At the far end of a robot's upper arm, this part makes the step from tube to the elbow joint. Datum: the mating face, z toward the joint.

- Tube: Ø90, its end at z -29, bored to Ø85.0 for 26 mm. A Ø4 x 8 cross pin sits at z -41.5.
- Joint: Ø80 H7 bore, 11.7 mm deep, to be centred and sealed with a 1.5 mm O-ring. A Ø5 dowel on Ø91, opposite the cross pin, stands 6 mm out of this part.
- Clamp ring: grips a lip of Ø110, 4 mm thick, with a 15° flank to a Ø100 neck, and needs the space down to z -13.
- Circuit board Ø72 at z -1, three M2.5 x 6 screws on Ø64. Plugs and leads hang behind it and come up the tube.
- Load: 125 Nm of bending at worst.
- Dust and splashes; 300 a year.

All but five holes are round about one axis, so the part is turned from 6061-T6 bar and then drilled.

Toward the tube it has a spigot 25 mm long and 84.8 mm across, which leaves 0.1 mm for glue. At 125 Nm the glue sees 125,000 / (π x 42.4² x 25) = 0.9 MPa. The spigot is bored to 77 mm; that saves weight, gives the leads room, and leaves a 3.9 mm wall for the cross pin.

A Ø116 collar from z -13 to -29 stops the tube and ends where the clamp ring's space begins. Its edge toward the tube is rounded by 2.5 mm.

At the joint, the pilot is 79.96 mm across and 6 mm high. A groove 2 mm wide and 1.15 mm deep squeezes the O-ring by about a fifth. The board lies in a Ø73 recess inside the pilot, with a Ø56 opening behind it for the plugs. The dowel's hole is reamed 0.02 mm under size, so the dowel stays in this part when the joint is opened.

The part in OpenSCAD (millimetres):

```openscad
// Upper arm head.

$fn = 192;
EPS = 0.01;

LEAD_IN = 0.5;
SLIP = 0.04;  // off the diameter of a pilot in its H7 bore

head_d = 116;
ring_w = 25;
neck_d = 100;  // coupling under the ring
lip_d = 110;
lip_t = 4;
pilot_d = 80;
dowel_d = 5;
dowel_pcd = 91;
board_d = 72;
board_pcd = 64;
way_d = 56;
arm_d = 90;

FLANK = 15;
SPIGOT = 6;
O_RING_Z = 3;
O_RING_GROOVE = [2, 1.15];
NEST = -1;
BOARD_T = 1.6;
BOARD_M = 2.5;
BOARD_PITCH = 0.45;
BOARD_CORE = 2.05;
BOARD_SCREW = 6;
DOWEL_IN = 6;
DOWEL_FIT = 0.02;
FLANGE_T = 14;
ARM_WALL = 3;
ARM_SPIGOT = 25;
ARM_BOND = 0.2;
SPIGOT_WALL = 3.5;
ARM_SKIM = 1;  // a tube's ends are bored this much over its drawn bore
// a cross pin clocks and locks each bonded joint
ARM_PIN_D = 4;
ARM_PIN_L = 8;
ARM_PIN_AT = ARM_SPIGOT / 2;
UPPER_COLLAR = 29;
COLLAR_R = 2.5;

shoulder = ring_w / 2 + 0.5;  // from the mating plane to the body beside the ring
lip_root = lip_t + (lip_d - neck_d) / 2 * tan(FLANK);
spigot_d = arm_d - 2 * ARM_WALL + ARM_SKIM - ARM_BOND;
spigot_bore = arm_d - 2 * ARM_WALL - 2 * SPIGOT_WALL;

collar = UPPER_COLLAR;
pin_angle = 0;

module bolt_circle(pcd, count, start = 0) {
    for (k = [0 : count - 1])
        rotate([0, 0, start + k * 360 / count])
            translate([pcd / 2, 0, 0])
                children();
}

module bore(d, depth) {
    translate([0, 0, -depth])
        cylinder(d = d, h = depth + EPS);
}

// Thread and tap drill for a screw that goes in by grip.
module tapped(m, pitch, core, grip) {
    thread = round(2 * (grip + 2 * pitch) + 0.49) / 2;
    drill = thread + round(4 * pitch + 0.49) / 2;
    bore(m, thread);
    bore(core, drill);
}

module reamed(d, depth) {
    bore(d, depth);
    bore(round(10 * (d - 0.2)) / 10, depth + 0.5);
}

// From the root of the lip to the end of the spigot.
function male_outside() =
    let (
        pilot = (pilot_d - SLIP) / 2,
        width = O_RING_GROOVE[0],
        depth = O_RING_GROOVE[1]
    ) [
        [neck_d / 2, -lip_root],
        [lip_d / 2, -lip_t],
        [lip_d / 2, -LEAD_IN],
        [lip_d / 2 - LEAD_IN, 0],
        [pilot, 0],
        [pilot, O_RING_Z - width / 2],
        [pilot - depth, O_RING_Z - width / 2],
        [pilot - depth, O_RING_Z + width / 2],
        [pilot, O_RING_Z + width / 2],
        [pilot, SPIGOT - LEAD_IN],
        [pilot - LEAD_IN, SPIGOT]
    ];

function male_inside() =
    let (nest = board_d / 2 + 0.5) [
        [nest + LEAD_IN, SPIGOT],
        [nest, SPIGOT - LEAD_IN],
        [nest, NEST],
        [way_d / 2, NEST]
    ];

module drill_male() {
    // One dowel, so that the contacts meet one way only.
    bolt_circle(dowel_pcd, 1, 180)
        reamed(dowel_d - DOWEL_FIT, DOWEL_IN);
    translate([0, 0, NEST])
        bolt_circle(board_pcd, 3)
            tapped(BOARD_M, BOARD_PITCH, BOARD_CORE, BOARD_SCREW - BOARD_T);
}

// The outside of the spigot that is bonded into an arm tube.
function tube_spigot(z) = [
    [spigot_d / 2 - 1, z - ARM_SPIGOT],
    [spigot_d / 2, z - ARM_SPIGOT + 1],
    [spigot_d / 2, z]
];

// Where a cross pin enters an arm tube.
module cross_pin(z, angle = 0) {
    rotate([0, 0, angle])
        translate([arm_d / 2, 0, z])
            rotate([0, 90, 0])
                children();
}

function collar_edge(z) = [
    for (a = [-90 : 5 : 0])
        [head_d / 2 - COLLAR_R + COLLAR_R * cos(a), z + COLLAR_R + COLLAR_R * sin(a)]
];

// The male end of an arm tube.
module tube_head_profile(collar) {
    end = -collar - ARM_SPIGOT;
    hollow = spigot_bore / 2;
    polygon(concat(
        [
            [hollow, -FLANGE_T],
            [hollow, end + LEAD_IN],
            [hollow + LEAD_IN, end]
        ],
        tube_spigot(-collar),
        collar_edge(-collar),
        [
            [head_d / 2, -shoulder - LEAD_IN],
            [head_d / 2 - LEAD_IN, -shoulder],
            [neck_d / 2, -shoulder]
        ],
        male_outside(),
        male_inside(),
        [[way_d / 2, -FLANGE_T]]
    ));
}

difference() {
    rotate_extrude()
        tube_head_profile(collar);
    cross_pin(-collar - ARM_PIN_AT, pin_angle)
        bore(ARM_PIN_D - DOWEL_FIT, ARM_PIN_L);
    drill_male();
}
```
